We need 6,000 yellow markers a year, and 6,000 black ones of the same shape, for the drum that shows a valve's position from above and the side. They go in by hand from outside and may not stand proud.

Measure from the drum's axis and foot. The hollow drum is 39 mm across and 20.5 mm high, tapers 1 degree and has a 2.5 mm rounded top edge. Each slot is 8.5 mm wide at the foot. Its flat floor rises from 17.9 mm off the axis to 17.5 mm, turns through a 1 mm radius at 18.9 mm height and runs in to 13 mm.

The 1.5 mm wall behind has a 2 mm hole through the top, 14.5 mm off the axis, and a notch at the foot, 7.3 mm wide and 1.3 mm high. The actuator lies 1 mm below the drum.

Only handling loads the marker, at -20 to 80 °C.

With only handling to resist, the flag can be a small ABS moulding, coloured right through so that no paint can wear off. One leg covers the drum's side and a short one its top, which makes it visible from both directions. Its outside follows the drum's curve and rounded edge, and its top lies 0.1 mm low, so nothing stands proud. It is 8.3 mm wide, for 0.1 mm of play a side at the foot.

It needs no screw or glue. A 1.8 mm peg enters the hole in the top first. Then a toe 1.2 mm thick swings in through the notch, and its barb snaps behind 0.5 mm of wall.

Peg, toe and barb all show in the side view, so the flag is moulded on its side, parted through the peg, without slides. The 1 mm radius inside the bend keeps about 1.7 mm of plastic at mid-width; a sharp corner would leave 1.3 mm.

CAD program (OpenSCAD, mm):

```openscad
// Yellow flag.

$fn = 96;

DRAFT = 1;
DRUM_D = 39;
DRUM_H = 20.5;
DRUM_EDGE = 2.5;
DRUM_WALL = 1.5;
FLAG_W = 8.3;
FLAG_T = 1.6;
FLAG_REACH = 13;
FLAG_BACK = DRUM_D / 2 - FLAG_T;
PEG_D = 2;
PEG_L = 1.5;
PEG_AT = 14.5;
PEG_CHAMFER = 0.3;
// the toe passes under the drum's wall and snaps up behind it
TOE_L = 3;
TOE_T = 1.2;
BARB = 0.6;
FLAG_PLAY = 0.2;
eps = 0.01;

function arc(centre, r, from, to, steps = 24) =
    [for (i = [0:steps]) let (a = from + (to - from) * i / steps) centre + r * [cos(a), sin(a)]];

// The normal of an edge, to the inside of a counterclockwise outline.
function inward(p, q) = let (v = q - p) [-v.y, v.x] / norm(v);

function inset(outline, d) =
    let (n = len(outline))
    [for (i = [0:n - 1])
        let (a = inward(outline[(i + n - 1) % n], outline[i]),
             b = inward(outline[i], outline[(i + 1) % n]))
        outline[i] + d * (a + b) / (1 + a * b)];

// A counterclockwise outline raised to both sides of z = 0 with draft.
module slab(outline, height, taper = DRAFT) {
    n = len(outline);
    end = inset(outline, height * tan(taper));
    polyhedron(
        points = concat(
            [for (p = end) [p.x, p.y, -height]],
            [for (p = outline) [p.x, p.y, 0]],
            [for (p = end) [p.x, p.y, height]]),
        faces = concat(
            [[for (i = [0:n - 1]) i]],
            [[for (i = [n - 1:-1:0]) 2 * n + i]],
            [for (k = [0, n], i = [0:n - 1]) [k + i, k + n + i, k + n + (i + 1) % n]],
            [for (k = [0, n], i = [0:n - 1]) [k + i, k + n + (i + 1) % n, k + (i + 1) % n]]),
        convexity = 4);
}

// The drum stands along y, its top edge rounded.
module drum() {
    y = DRUM_H - DRUM_EDGE;
    x = DRUM_D / 2 - y * tan(DRAFT) - DRUM_EDGE / cos(DRAFT);
    rotate([-90, 0, 0])
        rotate_extrude($fn = 360)
            polygon(concat(
                [[0, -eps], [DRUM_D / 2 + eps * tan(DRAFT), -eps]],
                arc([x, y], DRUM_EDGE, DRAFT, 90),
                [[0, DRUM_H]]));
}

// A leg down the drum's side and a short one over its top.
function flag_section(top) =
    let (back = FLAG_BACK,
         under = DRUM_H - FLAG_T,
         r = 1,
         lean = atan(0.4 / under),
         centre = [back - (under - r) * tan(lean) - r / cos(lean), under - r])
    concat(
        [[back, 0], [DRUM_D, 0], [DRUM_D, top], [FLAG_REACH, top], [FLAG_REACH, under]],
        arc(centre, r, 90, lean));

catch = -DRUM_WALL - FLAG_PLAY;
toe = [for (p = [[-TOE_L, 0], [FLAG_T / 2, 0], [FLAG_T / 2, TOE_T], [catch, TOE_T], [catch, TOE_T + BARB],
                 [catch - 0.2, TOE_T + BARB], [-TOE_L, TOE_T]]) p + [FLAG_BACK, 0]];

module peg() {
    r = (PEG_D - FLAG_PLAY) / 2;
    h = PEG_L + FLAG_T / 2;
    translate([PEG_AT, DRUM_H - FLAG_T - PEG_L, 0])
        rotate([-90, 0, 0])
            hull() {
                cylinder(r = r - PEG_CHAMFER, h = h);
                translate([0, 0, PEG_CHAMFER])
                    cylinder(r = r, h = h - PEG_CHAMFER);
            }
}

module flag() {
    intersection() {
        union() {
            slab(flag_section(DRUM_H - 0.1), FLAG_W / 2);
            slab(toe, FLAG_W / 2 - 1);
        }
        drum();
    }
    peg();
}

flag();
```
